On top of a robotic mower's outer shell lies a trim panel that frames the stop button and the service lid and carries the camera head. Coordinates are x rearward from the drive axle, y from the middle, z from the ground. The shell offers six round seats: 10.3 mm bores at (-90, ±70, 183) and (320, ±55, 238), and 9.0 mm bores at (140, ±78, 234). Each has a round 4.6 mm hole in its floor for a 4.2 mm screw. The camera head has a base of 63 x 103 mm at z 186, with screw points at (-84, ±34) and (-56, ±30), a lead at (-66, 0), a vent at (-55, 16) and the stub of its sprue at (-84, 0). It widens upward, to 88 x 129 mm at z 232. The shell is open under the head and under the button and lid. Button and lid fill x 24 to 232 and up to 128 mm of width. The lid's 6 mm hinge journals, at x 219, y ±65, z 248, lie in open slots and must be kept down. A satellite antenna sits underneath. It lives in sun and rain; 30,000 are needed a year.

An antenna below rules out metal, and constant sun asks for ASA, injection moulded with a 2.4 mm wall. The panel follows the shell's crown with its top 5 mm above it.

Six bosses of 8.6 mm stand in the shell's seats and take screws from below, so none shows. The middle pair has 0.4 mm of play and locates the panel. The other four have 1.7 mm, for the scatter in shrinkage of a piece 475 mm long: 0.15% over the 230 mm from the middle pair to the front pair is 0.35 mm. In the shell's round 4.6 mm holes the screws have only 0.2 mm each way and would hold the bosses back. The shell's designer is therefore asked to make the four outer holes slots along x, 4.6 mm wide and 5.8 mm long, which give 0.8 mm each way and which the screws' 8 mm heads still cover. The bosses stay as they are.

The camera head sits in a pocket with 0.5 mm of air round it. Four drains at the pocket's edge let rain out, and a 15 mm hole passes the lead. The opening leaves about 1 mm round the button. Two pads end 0.25 mm above the lid's journals, so the panel itself locks the hinge and no pins are needed.

CAD program (FreeCAD, mm):

```python
"""Top surround."""

import math

import FreeCAD as App
import Part
from FreeCAD import Vector

THIN = 2.4  # small covers
DRAFT = 1.0
FINE_DRAFT = 0.6  # ribs, bosses and cores
THIN_CORNER_R = 1.2
BIG = dict(boss=8.6, pilot=3.3)  # thread-forming screws for housings
SMALL = dict(clear=3.2)  # thread-forming screws for the camera head
CROWN_R = 500  # radius across the spine
SPINE = [(-215, 132), (-179, 153.5), (-142, 173.5), (-107, 190), (-72, 204), (-35, 217), (18, 231), (76, 242), (140, 249), (207, 253), (287, 253), (345, 247), (400, 233)]
STATIONS = [-156, -143, -129, -114, -97, -78, -57, -35, -10, 18, 47, 78, 112, 150, 192, 236, 280, 322, 362, 400]
LIFT = 5  # the black top stands this far over the shell
SURROUND = [(-130, 0, 300), (-112, 84, 22), (40, 93, 900), (230, 91, 900), (346, 79, 18), (354, 0, 400)]
SURROUND_SCREWS = [(-90, 70), (140, 78), (320, 55)]
LID = [(57, 62, 2), (150, 64, 900), (230, 60, 4), (232, 0, 400)]
LID_GAP = 1.0
HINGE_X, HINGE_Z, HINGE_D = 219, 248, 6
SADDLE_Y = 63.8
STOP_WINGS = [(24, 0, 400), (26, 51, 9), (55.5, 63, 3)]
HEAD_Z = (186, 204, 232)  # seat, sill, top of the black housing
HEAD = [
    [(-108, 0, 150), (-101, 45, 14), (-68, 53, 60), (-43, 47, 12)],
    [(-116, 0, 150), (-109, 52, 14), (-68, 61, 60), (-37, 54, 12)],
    [(-125, 0, 150), (-112, 62, 12), (-68, 65, 60), (-34, 57, 12)],
]
HEAD_SCREWS = [(-84, 34), (-56, 30)]  # into blind bosses
HEAD_VENT = (-55, 16, 3, 10)  # x, y, hole, membrane
HEAD_GATE = (-84, 0)  # the stub of its sprue stands in a hole in the surround
HEAD_DRAINS = [(-104, 24), (-43, 24)]  # at the edge of its pocket in the surround
CAMERA_LEAD = (-66, 0)
UP = Vector(0, 0, 1)
DOWN = Vector(0, 0, -1)
SIDES = (-1, 1)


def tan(degrees):
    return math.tan(math.radians(degrees))


def both(points):
    """Each point on the left side and on the right."""
    return [(p[0], side * p[1], *p[2:]) for p in points for side in SIDES]


def along(rows, x):
    """The values of a table at x, on a smooth curve through its rows."""
    k = min(max(sum(row[0] <= x for row in rows) - 1, 0), len(rows) - 2)

    def slope(i, j):
        steps = [(b[0] - a[0], (b[j] - a[j]) / (b[0] - a[0])) for a, b in zip(rows[max(i - 1, 0):i + 1], rows[max(i - 1, 0) + 1:i + 2])]
        return sum(rate / h for h, rate in steps) / sum(1 / h for h, _ in steps)

    h = rows[k + 1][0] - rows[k][0]
    t = (x - rows[k][0]) / h
    return [(1 + 2 * t) * (1 - t) ** 2 * rows[k][j] + t * (1 - t) ** 2 * h * slope(k, j) + t * t * (3 - 2 * t) * rows[k + 1][j] + t * t * (t - 1) * h * slope(k + 1, j) for j in range(1, len(rows[0]))]


def mirrored(half):
    """A whole outline from its half at +y."""
    return [*half, *((p[0], -p[1], *p[2:]) for p in reversed(half) if p[1])]


def outline(corners, inset=0.0, z=0.0):
    """A closed wire at the height z through corners (x, y, radius), drawn in by inset."""
    points = [Vector(c[0], c[1], z) for c in corners]
    turn = math.copysign(1, sum(a.cross(b).z for a, b in zip(points, points[1:] + points[:1])))
    bends = []
    for k, p in enumerate(points):
        a = (p - points[k - 1]).normalize()
        b = (points[(k + 1) % len(points)] - p).normalize()
        inward = Vector(-a.y - b.y, a.x + b.x, 0) * turn
        p = p + inward * (inset / (1 + a.dot(b)))
        radius = corners[k][2] if len(corners[k]) > 2 else 0
        if radius:
            radius = max(radius - inset * turn * math.copysign(1, a.cross(b).z), 0.4)
            half = math.acos(a.dot(b)) / 2
            reach = radius * math.tan(half)
            bends.append([p - a * reach, p + (b - a).normalize() * (radius / math.cos(half) - radius), p + b * reach])
        else:
            bends.append([p])
    edges = []
    for bend, following in zip(bends, bends[1:] + bends[:1]):
        if len(bend) == 3:
            edges.append(Part.Arc(*bend).toShape())
        edges.append(Part.LineSegment(bend[-1], following[0]).toShape())
    return Part.Wire(edges)


def slab(corners, root, tip, inset=0.0, draft=DRAFT):
    """An outline raised from the height root to the height tip, narrowing by its draft."""
    if not draft:
        return Part.Face(outline(corners, inset, root)).extrude(Vector(0, 0, tip - root))
    return Part.makeLoft([outline(corners, inset, root), outline(corners, inset + abs(tip - root) * tan(draft), tip)], True, True)


def oblong(x0, x1, y0, y1, radius=0.0):
    return [(x0, y0, radius), (x1, y0, radius), (x1, y1, radius), (x0, y1, radius)]


def rod(at, way, d, length):
    return Part.makeCylinder(d / 2, length, at, way)


def boss(tip, way, d, length, draft=FINE_DRAFT):
    """A drafted boss, d across at its tip, whose root lies along way."""
    return Part.makeCone(d / 2, d / 2 + length * tan(draft), length, tip, way)


def bore(mouth, way, d, depth, lead=0.5, draft=0.55):
    """A drafted hole with a lead-in chamfer at its mouth."""
    chamfer = Part.makeCone(d / 2 + lead, d / 2, lead, mouth, way)
    return chamfer.fuse(Part.makeCone(d / 2, d / 2 - depth * tan(draft), depth - lead, mouth + way * lead, way))


def pilot(mouth, way, screw, depth):
    """The cored hole for a thread-forming screw."""
    return bore(mouth, way, screw["pilot"] + 0.1, depth, 0.5, 0.55)


def largest_face(shape, way):
    """The largest face that looks along way."""
    def looks(face):
        u0, u1, v0, v1 = face.ParameterRange
        return face.normalAt((u0 + u1) / 2, (v0 + v1) / 2).dot(way) > 0.8

    return max((face for face in shape.Faces if looks(face)), key=lambda face: face.Area)


def coved(room, radius, way=UP):
    """A room whose ceiling, or floor, runs into its walls with a radius."""
    solid = room.Solids[0]
    return solid.makeFillet(radius, largest_face(solid, way).OuterWire.Edges)


def spine(x, y=0.0):
    """Height of the shell's spine."""
    return along(SPINE, x)[0] - y * y / (2 * CROWN_R)


def crown(lift):
    """All that lies under the spine's surface, raised by lift."""
    rings = []
    for x in STATIONS:
        rise = lift * math.hypot(1, (spine(x + 1) - spine(x - 1)) / 2)
        left = Vector(x, -120, spine(x, 120) + rise)
        right = Vector(x, 120, spine(x, 120) + rise)
        arch = Part.BezierCurve()
        arch.setPoles([left, Vector(x, 0, 2 * spine(x) - spine(x, 120) + rise), right])
        sides = Part.makePolygon([right, Vector(x, 120, 120), Vector(x, -120, 120), left])
        rings.append(Part.Wire([arch.toShape(), *sides.Edges]))
    return Part.makeLoft(rings, True, False, False, 8)


def head(inset):
    """The camera housing as a solid, inset under its outer surface."""
    return Part.makeLoft([outline(mirrored(half), inset, z) for half, z in zip(HEAD, HEAD_Z)], True, True)


def cup_floor(x, y):
    """Height at which a boss of the top surround stands in its cup in the shell."""
    return round(spine(x, y) - 9)


def surround_plan(inset):
    return slab(mirrored(SURROUND), 165, 270, inset - 1.0)


def head_pocket():
    """The pocket for the camera head as a solid, with its wall."""
    return head(-0.5 - THIN).fuse(slab(mirrored(HEAD[0]), HEAD_Z[0], HEAD_Z[0] - THIN, -0.5 - THIN, draft=24)).Solids[0]


def console_opening():
    """The opening for the stop button and the lid."""
    half = [*STOP_WINGS[:2], (STOP_WINGS[2][0], STOP_WINGS[2][1] + 0.3, 6), LID[1], (LID[2][0] + 1.8, *LID[2][1:]), (LID[3][0] + 1.8, *LID[3][1:])]
    return slab(mirrored(half), 220, 270, -LID_GAP, draft=0)


def head_drains():
    """They let the rain out of the pocket round the camera head."""
    return [boss(Vector(x, y, HEAD_Z[0] - THIN - 2), UP, 4, 11, DRAFT) for x, y in both(HEAD_DRAINS)]


def make_surround():
    surround = surround_plan(0).common(crown(LIFT)).cut(crown(0.4))
    within = crown(LIFT - THIN / 2)
    # the room under it, which runs round the pocket for the camera head
    room = coved(surround_plan(THIN).common(crown(LIFT - THIN)), THIN_CORNER_R).cut(head_pocket()).Solids[0]
    ceiling = largest_face(room, UP)
    inner = [wire for wire in ceiling.Wires if not wire.isSame(ceiling.OuterWire)]
    surround = surround.fuse(head_pocket().common(within))
    surround = surround.cut(room.makeFillet(THIN_CORNER_R, inner[0].Edges))
    # bosses, and pads over the hinge
    posts = [boss(Vector(x, y, cup_floor(x, y)), UP, BIG["boss"], 20) for x, y in both(SURROUND_SCREWS)]
    for side in SIDES:
        y = side * (SADDLE_Y + 1)
        posts.append(slab(oblong(HINGE_X - 5, HINGE_X + 5, y - 2, y + 2), HINGE_Z + HINGE_D / 2 + 0.25, 260, draft=-FINE_DRAFT))
    surround = surround.fuse([post.common(within) for post in posts])
    surround = surround.cut([coved(head(-0.5), THIN_CORNER_R, DOWN), console_opening()])
    surround = surround.cut([pilot(Vector(x, y, cup_floor(x, y)), UP, BIG, 11) for x, y in both(SURROUND_SCREWS)])
    surround = surround.cut([rod(Vector(x, y, HEAD_Z[0] + 1), DOWN, SMALL["clear"], 5) for x, y in both(HEAD_SCREWS)])
    holes = [rod(Vector(*at, HEAD_Z[0] + 1), DOWN, d, 5) for at, d in ((CAMERA_LEAD, 15), (HEAD_VENT[:2], 8), (HEAD_GATE, 10))]
    return surround.cut(holes + head_drains())


result = make_surround()
Part.show(result)
```
